Each track of our demolition machine slides in and out on two square beams, and each beam needs a fixed guide through the chassis. Please design that guide.

Datum: the chassis centreline, on the beam's axis.
- The beam is 80 mm square. A 6 mm sliding strip and a shim of 1 to 4 mm, nominally 2.5, lie on each of its four faces.
- A second guide lies alongside, with its axis 110 mm away.
- The chassis side plates stand from 125 to 137 mm on both sides, and the guide is welded into them.
- Caps that hold the strips close both ends at ±179 mm. They are screwed to frames welded round the guides' ends.
- A chassis plate props it at mid-length.

With the track spread, the beam's inner end lies 3 mm from the centreline. It then presses down there with 26 kN and up at the mouth with 39 kN. Expect mud and water. We need 48 a year.

The stack inside is 80 + 2 × (6 + 2.5) = 97 mm, so I want a bore of 98 mm and let the shims take up the scatter. The neighbour's axis is 110 mm away, so the outside cannot exceed 110 mm. That leaves a 6 mm wall, and 110 × 6 square tube in S355 needs only sawing to 358 mm.

As a beam, the tube as a whole is enough even without the prop. The 26 kN at mid-length, between side plates 262 mm apart, gives 1.7 kNm. Over a modulus of 77 cm³ that is 22 MPa. The mouth stands 42 mm outside the plate and sees about the same.

The floor under the beam's end does need the prop. Take it as a plate clamped along both walls, 98 mm apart, with 100 mm of its length sharing the load: 26 kN × 98 mm / 12 gives 0.21 kNm. Over 100 × 6² / 6 = 600 mm³ that is about 350 MPa, the yield point of S355. So the prop must stand right under the floor and must not be left out.

The roof at the mouth is pressed harder still. By the same sum, 39 kN × 98 mm / 12 gives 0.32 kNm and about 530 MPa, well past yield. The 6 mm wall cannot take that alone, so the frame round the end must back it and be welded to the roof across its full width.

The tube has no holes, since the caps hold the strips. Its ends are cut square so that the caps seat flat. The corners are round, 12 mm outside and 6 mm inside, and the flat strips stay clear of them.

The part in FreeCAD (millimetres):

```python
"""Guide tube, along z from one end at z = 0. The chassis centreline lies at z = 179."""

import FreeCAD as App
import Part
from FreeCAD import Vector

SKIN = 6
STOUT = 12
TRACK_X = 460
FRAME_HALF = 77
FRAME_FACE = TRACK_X - FRAME_HALF - STOUT
GUIDE = 110
GUIDE_WALL = 6
GAUGE_STROKE = 185
GUIDE_HALF = FRAME_FACE - GAUGE_STROKE - SKIN - 1
size = GUIDE
wall = GUIDE_WALL
length = 2 * GUIDE_HALF


def rounded_bar(width, radius):
    bar = Part.makeBox(width, width, length, Vector(-width / 2, -width / 2, 0))
    upright = [e for e in bar.Edges if e.BoundBox.ZLength > length / 2]
    return bar.makeFillet(radius, upright)


outer = rounded_bar(size, 2 * wall)
inner = rounded_bar(size - 2 * wall, wall)

result = outer.cut(inner)
Part.show(result)
```
